- Four of these carry a 4.3 kg laboratory shaker, which must not creep on the bench or pass its vibration on. That makes 8,000 a year.
- Datum: the flat underside of the machine's base, z = 0, on the foot's axis. The bench is at z = -8.
- A steel post of 7.1 mm diameter stands down from the base to z = -3. An M4 button-head screw clamps a washer, 12 mm across and 1 mm thick, against its end; the head is 2.2 mm high. No metal may touch the bench.
- Room: a circle of 42 mm diameter, to stay under the housing. At the two front feet the base itself ends 12 mm in front of the foot's axis.
- Load with full tray: 45 N / 4 = 11 N, plus 4 N from a rocking couple of 1 N m over a 126 mm track. Allow 20 N for uneven sharing.
- Side load with empty tray: 5 N / 4 = 1.3 N, turning 20 times a second.
- Benches are wiped with water or 70% ethanol.

The foot has to grip and cushion, so it is compression moulded in EPDM, which withstands water and ethanol.

Grip is needed most with the tray empty: 1.3 N sideways against 42 / 4 = 10.5 N of weight, a friction of 0.12. Rubber on a dry bench gives several times that.

The foot is 33 mm across at the top and 8 mm high. A ring about 4.5 mm wide touches the bench, some 270 mm². At 20 N that is 0.07 MPa, which the rubber carries easily. At the front feet the top stands out 4.5 mm past the base's edge, but the ring, 24 mm across outside, stays under the base.

The seat under the base is 3.5 mm thick, while the post leaves only 3 mm. The washer therefore squeezes the rubber by 0.5 mm and then stops on steel, so the screw can be tightened fully without crushing the foot.

Washer and screw head sit in a recess, with the head 1.8 mm above the bench. The recess widens from 13 to 15 mm towards its mouth, so that it leaves the mould. The lower outer edge is rounded by 4 mm.

CAD program (CadQuery, mm):

```python
"""Foot. Here z = 0 is the bench, and the base's underside is at z = 8."""

import cadquery as cq

BOTTOM_Z = 11
PLATE = 3
FOOT_D, FOOT_H = 33, BOTTOM_Z - PLATE
FOOT_SEAT = 3.5
FOOT_STANDOFF = (7.1, 6)

foot = (
    cq.Workplane("XZ")
    .polyline([(0, 0), (FOOT_D / 2 - 1, 0), (FOOT_D / 2, FOOT_H), (0, FOOT_H)])
    .close()
    .revolve(360, (0, 0), (0, 1))
    .edges("<Z")
    .fillet(4)
)

recess = (
    cq.Workplane("XZ")
    .polyline([(0, 0), (7.5, 0), (6.5, FOOT_H - FOOT_SEAT), (0, FOOT_H - FOOT_SEAT)])
    .close()
    .revolve(360, (0, 0), (0, 1))
)

result = foot.cut(recess).faces(">Z").workplane().hole(FOOT_STANDOFF[0])
```
